The front of a work harness needs a field for the product's name, large enough to read across an aisle. It sits on a padded belly panel. Datum: the middle of the panel's upper edge.

Requirements:
- A black stripe crosses the panel from 24 to 41 mm below the datum. The patch goes below it, with a visible gap.
- Edge tape covers the panel from 106 mm below the datum. The patch must not lie on it.
- Reflective strips begin 118.5 mm to each side of the middle, measured round the panel's face, and must stay uncovered.
- From about 20 mm out on each side the panel curves back by 22°, at a radius of about 145 mm. The patch follows it.
- No load. It meets cartons, rain and sweat, and its edges must not lift or fray.
- 300 a year.

The free field is 65 mm high and 237 mm wide, measured round the curve. The patch takes most of it: 215 × 54 mm, as it is cut flat. That leaves 10 mm to the stripe above, 1 mm to the edge tape below and 11 mm to each reflective strip.

Woven label cloth can carry a name in the weave, where cartons can't scrape it off as they would a print. At 1 mm it bends round the panel's curve without shaping.

The corners are rounded at 3 mm, because a sharp corner is the first place to lift. The laser cuts the outline and melts the edge at the same time, so the patch needs no folded hem and lies flat under a plain edge stitch.

CAD program (FreeCAD, mm):

```python
"""Belly patch. The origin lies 12 mm above the middle of the panel's upper edge, on the panel's inner face; Y points up and Z outward."""

import math
import FreeCAD as App
import Part
from FreeCAD import Vector

CLOTH, LINING = 0.5, 0.3  # 600D polyester shell; lining of 210D polyester or mesh
COVERS = CLOTH + LINING
HEAVY_CLOTH = 1  # the patch; also the stretch knit and the hook tape that lie under the belly panel
TAPE = 0.4  # edge binding; what crosses a bound edge lies this far above the shell
LOOP_PILE = 1  # loop tape
TAPE_CORNER = 3
PAD_FOAM = 4
CHEST_FOAM = 2
BELLY_FOAM = 3
CHEST_HALF = 174
CHEST_ROWS = [(0, 0), (45, 0, 130), (CHEST_HALF, -52, 70), (CHEST_HALF, -200)]
BELLY_PATCH_FIELD = (-106, 106, -117, -63)  # as measured on the panel's inner face; round the curve the patch is 1.6 mm longer at each end

PAD = PAD_FOAM + COVERS
ON_CHEST = CHEST_FOAM + COVERS + TAPE
WING_LIFT = ON_CHEST + HEAVY_CLOTH + TAPE

u0, u1, v0, v1 = BELLY_PATCH_FIELD
lift = BELLY_FOAM + COVERS
thick = HEAVY_CLOTH

# The patch ends on the flat between the first and second folds of the chest
corner_x, corner_y, chest_radius = CHEST_ROWS[1]
next_x, next_y = CHEST_ROWS[2][:2]
angle = math.atan2(corner_y - next_y, next_x - corner_x)
start = corner_x - chest_radius * math.tan(angle / 2)
radius = chest_radius + WING_LIFT + PAD + LOOP_PILE + HEAVY_CLOTH  # on the panel's inner face
rest = u1 - start - radius * angle  # flat length beyond the fold


def spot(turn, along, height):
    """A point at height above the panel's inner face: turn round the fold, then along the flat."""
    r = radius + height
    return Vector(start + r * math.sin(turn) + along * math.cos(turn),
                  v0,
                  r * math.cos(turn) - radius - along * math.sin(turn))


def across(p):
    """The same place on the wearer's other side."""
    return Vector(-p.x, p.y, p.z)


def surface_line(height):
    """The edges of the profile at one height, and its two end points."""
    a = spot(0, 0, height)
    b = spot(angle / 2, 0, height)
    c = spot(angle, 0, height)
    d = spot(angle, rest, height)
    edges = [
        Part.LineSegment(d, c).toShape(),
        Part.Arc(c, b, a).toShape(),
        Part.LineSegment(a, across(a)).toShape(),
        Part.Arc(across(a), across(b), across(c)).toShape(),
        Part.LineSegment(across(c), across(d)).toShape(),
    ]
    return edges, d, across(d)


inner, inner_first, inner_last = surface_line(lift)
outer, outer_first, outer_last = surface_line(lift + thick)
profile = Part.Wire(
    inner
    + [Part.LineSegment(inner_last, outer_last).toShape()]
    + outer[::-1]
    + [Part.LineSegment(outer_first, inner_first).toShape()]
)
layer = Part.Face(profile).extrude(Vector(0, v1 - v0, 0))

# Only the four corner edges are as short as the cloth is thick
corners = [e for e in layer.Edges if abs(e.Length - thick) < 1e-4]
part = layer.makeFillet(TAPE_CORNER, corners)

result = part
Part.show(result)
```
